Each side of a welding robot's wrist has a cast aluminium cover over belts or cable plugs, and each needs a seal. That makes 600 a year.

Origin on the J5 axis, x forward. The joint's outer edge is an arc of radius 56 about the origin, joined by straight tangents to an arc of radius 51 about x = -130. The rim on both faces is 11 mm wide, and inside it parts move. Six M4 screws pass through at (39, ±32), (-62, ±48) and (-162, ±32).

Both faces are milled. Outside there are spatter, dust and splashing water, IP54; inside, at most a trace of grease. The same seal should fit left and right, and the covers are opened for service.

One flat ring fits both sides, because the outline and the screws are symmetrical about the forearm's axis: turned over, left becomes right.

It is cut from 1 mm NBR sheet, which stands grease and can be used again after service. The outer edge lies 1.5 mm inside the covers' edge, and the inner edge 9.5 mm inside it, 1.5 mm short of the rim's inner edge. That leaves a land of 8 mm.

The six 4.5 mm holes run down the middle of it, with at least 1.5 mm of rubber on each side. Screwed down to 0.8 mm, the sheet is squeezed by a fifth, enough to fill milling marks. But rubber keeps its volume: the land spreads to 10 mm, 1 mm each way, and stays on the rim with 0.5 mm to spare at both edges. A land of 10.5 mm, from 0.5 mm inside the covers' edge to the rim's inner edge, would spread to 13.1 mm, 1.3 mm each way: 0.8 mm of it would stand out past the covers' edge and catch spatter, and 1.3 mm would stand in past the rim, where parts move. A die cuts the whole ring at once.

The part in CadQuery (millimetres):

```python
"""Wrist gasket."""

import math
import cadquery as cq

CLEAR = {3: 3.4, 4: 4.5, 5: 5.5, 6: 6.6, 8: 9, 10: 11, 12: 13.5, 16: 18}


def polar(r, angle):
    return r * math.cos(math.radians(angle)), r * math.sin(math.radians(angle))


LID_R, LID_BACK_R, LID_BACK_X, LID_RIM = 56, 51, -130, 11  # outline of the covers
LID_SPOTS = [polar(50.5, 40), polar(50.5, -40), (-62, 48), (-62, -48), (LID_BACK_X - 32, 32), (LID_BACK_X - 32, -32)]


def lid_outline(inset=0):
    """The covers' outline, x along the forearm."""
    r, back_r = LID_R - inset, LID_BACK_R - inset
    sine = (r - back_r) / LID_BACK_X
    cosine = math.sqrt(1 - sine**2)
    return (
        cq.Workplane("XY")
        .moveTo(r * sine, -r * cosine)
        .threePointArc((r, 0), (r * sine, r * cosine))
        .lineTo(LID_BACK_X + back_r * sine, back_r * cosine)
        .threePointArc((LID_BACK_X - back_r, 0), (LID_BACK_X + back_r * sine, -back_r * cosine))
        .close()
    )


GASKET_T = 1
GASKET_INSET = 1.5  # from both edges of the rim: squeezed to 0.8, the rubber spreads by 1 each way

gasket = (
    lid_outline(GASKET_INSET)
    .extrude(GASKET_T)
    .cut(lid_outline(LID_RIM - GASKET_INSET).extrude(GASKET_T))
    .faces(">Z")
    .workplane(origin=(0, 0, GASKET_T))
    .pushPoints(LID_SPOTS)
    .hole(CLEAR[4])
)

result = gasket
```
